We want a window in the radio box on a rover's mast, so that a rescuer can see the units' lamps without opening it. The box is nylon and has aerials inside, so the window must let radio waves through.

The wall has a flat-bottomed pocket, 115 × 201 mm and 2.5 mm deep. An opening of 102 × 188 mm lies in the middle of it. The window must end flush with the wall, as branches brush past. It stands in full sun and rain, from -10 to 40 °C in the air, and the closed box must meet IP65. It isn't meant to be removed. Quantity: 12 a year.

Acrylic stands sun well, is stiff enough at this size and doesn't shield the aerials. I take it tinted, so that the lamps show and the wiring behind them hardly does.

The pane is 2 mm thick. That leaves 0.5 mm of the pocket's depth for a frame of double-sided foam tape, which both holds and seals it, and the face comes out flush. Screws would need holes, and acrylic tends to crack from those.

At 114 × 200 mm it has 0.5 mm of room on every side. Over 50 degrees, 200 mm of acrylic grows by about 0.7 mm, so it doesn't jam in the pocket, and the soft tape follows the movement. It overlaps the opening by 6 mm all round, which is the tape's width. It is laser-cut from sheet, with 3 mm corner radii so that no sharp point starts a crack.

The part in CadQuery (millimetres):

```python
"""Box window."""

import cadquery as cq

pane_size = (114, 200, 2)

result = (
    cq.Workplane("XY")
    .box(*pane_size, centered=(True, True, False))
    .edges("|Z")
    .fillet(3)
)
```
